This is the weighing surface of a tablet tester: tablets are pushed onto it from a flat track, weighed, and pushed off again.

- Datum: the track's top face. The pan's top must lie flush with it, in a 28 mm round hole, touching nothing.
- It rests on a stem whose 6 mm shoulder lies 12 mm below the datum. A spigot 3.95 mm in diameter rises 6.5 mm from that shoulder; its last 0.6 mm is chamfered.
- Below the track is a dust cup 30 mm across inside.
- Tablets are 3 to 25 mm across and weigh up to 50 g; they may sit off centre. Pushers sweep 0.3 mm above the track.
- The balance carries 110 g in all, of which other fittings use about 15 g.
- It must come out upward for cleaning, with no access from below.
- 60 a year.

A 25 mm tablet must rest on the pan alone, so I make the pan as large as the hole allows: 26 mm, with 1 mm clear all round. It is turned from 6061 aluminium and weighs about 7 g, which leaves plenty of the balance's range.

Only the rim needs the full diameter. It is 2 mm thick, then tapers under the pan to a 10 mm neck, which saves weight.

A tablet near the edge tries to tip the pan. The 4 mm seat takes the spigot's whole 6.5 mm, with 1 mm to spare at the bottom so that the pan sits on the shoulder. The pan tips over the shoulder's edge, 3 mm from its axis, and the spigot steadies it over the 5.9 mm below its chamfer. With 0.05 mm of play the far rim can rise by about 16 x 0.05 / 5.9 = 0.14 mm, less than the 0.3 mm under the pushers. For this the seat must be reamed to 4 H7: a hole drilled 0.1 mm too wide would let the rim rise by 0.4 mm, into the pushers.

For removal, two 2 mm holes 21 mm apart take the points of tweezers. They are smaller than any tablet. The top is faced so that tablets slide across it.

The model, in build123d:

```python
"""Pan. Its underside, which sits on the stem's shoulder, is at z = 0; the track's top face is at z = 12."""

import math
from build123d import *

PAN_D = 26
PAN_H = 12
PAN_SEAT = (4, 6.5)
PAN_GRIP = (2, 21)
POCKETS = 24
STEP = 360 / POCKETS
FEELER_ANGLE = -48
INLET_ANGLE, SENSOR_ANGLE, PAN_ANGLE, JAW_ANGLE, WASTE_ANGLE = (FEELER_ANGLE + k * STEP for k in (7, 6, 1, -5, -7))
DOWN = (0, 0, -1)


def sin(angle):
    return math.sin(math.radians(angle))


def cos(angle):
    return math.cos(math.radians(angle))


def polar(r, angle, about=(0, 0)):
    return about[0] + r * cos(angle), about[1] + r * sin(angle)


def ring(r, count, start, z, about=(0, 0)):
    return [(*polar(r, start + k * 360 / count, about), z) for k in range(count)]


def aimed(point, way):
    return Location(Plane(point, z_dir=way))


def outline(points, radius=0, plane=Plane.XY):
    with BuildSketch(plane) as sketch:
        Polygon(*points, align=None)
        if radius:
            fillet(sketch.vertices(), radius)
    return sketch.sketch


def half_section(*points):
    """The half section of a round piece, as radius and height."""
    return outline(points, plane=Plane.XZ)


def sink(places, *profile):
    """Cuts a round hole of this half section at each place."""
    with BuildPart() as cutter:
        revolve(half_section((0, profile[0][1]), *profile, *([(0, profile[-1][1])] if profile[-1][0] else [])), Axis.Z)
    with Locations(*places):
        add(cutter.part, mode=Mode.SUBTRACT)


def drilled(places, d, depth):
    sink(places, (d / 2, 0), (d / 2, -depth))


with BuildPart() as pan:
    revolve(half_section((0, 0), (5, 0), (5, PAN_H - 6), (PAN_D / 2, PAN_H - 2), (PAN_D / 2, PAN_H), (0, PAN_H)), Axis.Z)
    drilled([aimed((0, 0, 0), DOWN)], PAN_SEAT[0], PAN_SEAT[1] + 1)
    drilled(ring(PAN_GRIP[1] / 2, 2, PAN_ANGLE, PAN_H), PAN_GRIP[0], PAN_H)

result = pan.part
```
